Two 12 × 28 × 8 angular contact bearings, mounted back to back and preloaded through their inner rings, hold a ball screw here against 500 N of thrust, or 3.8 kN in a stall. From the screw's axis and the block's table-side face, 16 mm rail shafts run at y ±45, z 0, on feet whose inner edges are at ±25 and whose flange tops, at z −20, vary a little by lot and take M5 button screws at y ±30, 7 and 27 from the face; the web under each shaft has its inner side at y ±35.75 on the flange top, leaning out to ±41 at z −13.3; the bed's top is at z −24, with 5 mm pins 6 proud at y ±14, 17 from the face. The table passes over at z 20, and its guide blocks pass at each side, from y 22.5 outward and down to z −15.2; 300 a year, indoors.

The table must run over the block, which makes it low and narrow: 38 wide, with its top at 19, 1 mm below the table. That leaves 5 mm of wall beside the 28 bore.

Ears 4 thick reach out over the rail flanges, 73 across, 0.5 clear of each shaft. They are sunk 2.5, so the screw heads pass 0.6 below the guide blocks' hardware. Only 1.5 mm is left under the heads, which is why the block is C45 steel.

It is milled from bar. Both bearing seats and the shoulder between them, 8 long and 2 high, are turned in one chucking, so the bearings share one axis.

The foot hangs 0.5 above the bed, so the block rests on its ears alone. Trimming the ear seats for each lot of rails then sets the bore's height. The pins take a stall at 3,800 / (2 × 19.6) = 97 MPa.

The part in FreeCAD (millimetres):

```python
"""Fixed block."""

import math

import FreeCAD as App
import Part
from FreeCAD import Vector

EDGE = 0.5  # broken edges and lead-in chamfers
CLEAR = {3: 3.4, 5: 5.5, 6: 6.6}  # ISO 273 medium
SINK = {5: (10, 5.5), 6: (11, 6.5)}  # counterbores for cap screws: diameter, depth
DRILL_POINT = 140
SEAT_Z = 20
SEAT_DEEP = 1
BASE_H = SEAT_Z + SEAT_DEEP
SLOT_PITCH = 30
DOWEL_FIT, DOWEL_ROOM = 5.02, 7  # F7, in the piece that goes over them
DOWEL_DRILL, REAM_RUN_OUT = 4.8, 0.5
FIXED_DOWEL_Y = 14
RAIL_Y = 45
AXIS_H = 25  # shafts and screw above the rails' seats
AXIS_Z = SEAT_Z + AXIS_H
SHAFT_D = 16
FOOT_W, FOOT_T = 40, 5
RAIL_PITCH = 150
STATIONS = [k * RAIL_PITCH for k in range(-2, 3)]
FIXED_X, FIXED_L, FIXED_W = 273, 34, 38
FIXED_LOW = AXIS_Z - BASE_H - 0.5  # it rests on the rails' flanges by its ears, just clear of the base
FIXED_FOOT_W = 2 * RAIL_Y - FOOT_W - 1
FIXED_DOWELS = [(FIXED_L / 2, side * FIXED_DOWEL_Y) for side in (-1, 1)]  # they carry the thrust: 3.8 kN if a 3 N m motor stalls
EAR_SPAN = 2 * RAIL_Y - SHAFT_D - 1  # the ears are lowered between the shafts, 0.5 clear of each
EAR_T, EAR_BEVEL, EAR_SINK = 4, 2, 2.5
EAR_Z = FOOT_T - AXIS_H  # finished to suit each lot of rails, so that the bore stands level with their shafts
EAR_Y = RAIL_Y - SLOT_PITCH / 2
EAR_XS = [FIXED_L - (STATIONS[-1] - FIXED_X), STATIONS[-1] - FIXED_X]
EAR_HOLES = [(x, y) for y in (-EAR_Y, EAR_Y) for x in EAR_XS]
FIXED_BEARING = (12, 28, 8)  # 7001: bore, outside, width
SHOULDER_D, SHOULDER_L = 24, 8


def toward_motor(x, y=0, z=0):
    """A place whose z points along the screw, from the block's table-side face toward its other face, and whose y points up."""
    return App.Placement(Vector(x, y, z), App.Rotation(Vector(0, 1, 0), Vector(0, 0, 1), Vector(1, 0, 0), "ZXY"))


def toward_far(x, y=0, z=0):
    return App.Placement(Vector(x, y, z), App.Rotation(Vector(0, -1, 0), Vector(0, 0, 1), Vector(-1, 0, 0), "ZXY"))


def downward(x, y, z):
    return App.Placement(Vector(x, y, z), App.Rotation(Vector(1, 0, 0), 180))


def blind_hole(d, depth, core, drilled):
    """What a drill, and the tap or reamer after it, take away below z = 0."""
    point = core / 2 / math.tan(math.radians(DRILL_POINT / 2))
    hole = Part.makeCylinder(d / 2, depth, Vector(0, 0, -depth))
    drill = Part.makeCylinder(core / 2, drilled, Vector(0, 0, -drilled))
    tip = Part.makeCone(0, core / 2, point, Vector(0, 0, -drilled - point))
    return hole.multiFuse([drill, tip]).removeSplitter()


def dowel_hole(d, depth):
    return blind_hole(d, depth, DOWEL_DRILL, depth + REAM_RUN_OUT)


def lead_in(d):
    """The chamfer at the mouth of a bore that opens toward +z."""
    return Part.makeCone(d / 2 - EDGE, d / 2 + EDGE, 2 * EDGE, Vector(0, 0, -2 * EDGE))


def symmetric(half):
    """An outline from its right half."""
    return [*half, *[(-u, v) for u, v in reversed(half)]]


_, seat, width = FIXED_BEARING
outline = symmetric([(FIXED_FOOT_W / 2 - EDGE, -FIXED_LOW), (FIXED_FOOT_W / 2, EDGE - FIXED_LOW), (FIXED_FOOT_W / 2, EAR_Z),
                     (EAR_SPAN / 2 - EAR_BEVEL, EAR_Z), (EAR_SPAN / 2, EAR_Z + EAR_BEVEL), (EAR_SPAN / 2, EAR_Z + EAR_T),
                     (FIXED_W / 2, EAR_Z + EAR_T), (FIXED_W / 2, FIXED_W / 2)])
points = [Vector(0, y, z) for y, z in outline]
block = Part.Face(Part.makePolygon(points + points[:1])).extrude(Vector(FIXED_L, 0, 0))
top_edges = [e for e in block.Edges if e.CenterOfMass.z > FIXED_W / 2 - 0.001]
block = block.makeChamfer(EDGE, top_edges)

cuts = [Part.makeCylinder(SHOULDER_D / 2, FIXED_L + 2, Vector(-1, 0, 0), Vector(1, 0, 0))]
for mouth, depth in ((toward_far(0), width), (toward_motor(FIXED_L), FIXED_L - width - SHOULDER_L)):
    bore = Part.makeCylinder(seat / 2, depth, Vector(0, 0, -depth))  # H7
    cuts += [tool.transformed(mouth.toMatrix()) for tool in (bore, lead_in(seat))]
for x, y in FIXED_DOWELS:
    mouth = downward(x, y, -FIXED_LOW)
    cuts += [tool.transformed(mouth.toMatrix()) for tool in (dowel_hole(DOWEL_FIT, DOWEL_ROOM), lead_in(DOWEL_FIT))]
for x, y in EAR_HOLES:  # sunk, so that the guide blocks pass over the heads
    cuts.append(Part.makeCylinder(CLEAR[5] / 2, EAR_T + 2, Vector(x, y, EAR_Z - 1)))
    cuts.append(Part.makeCylinder(SINK[5][0] / 2, EAR_SINK + 1, Vector(x, y, EAR_Z + EAR_T - EAR_SINK)))
for tool in cuts:
    block = block.cut(tool)

result = block.removeSplitter()
Part.show(result)
```
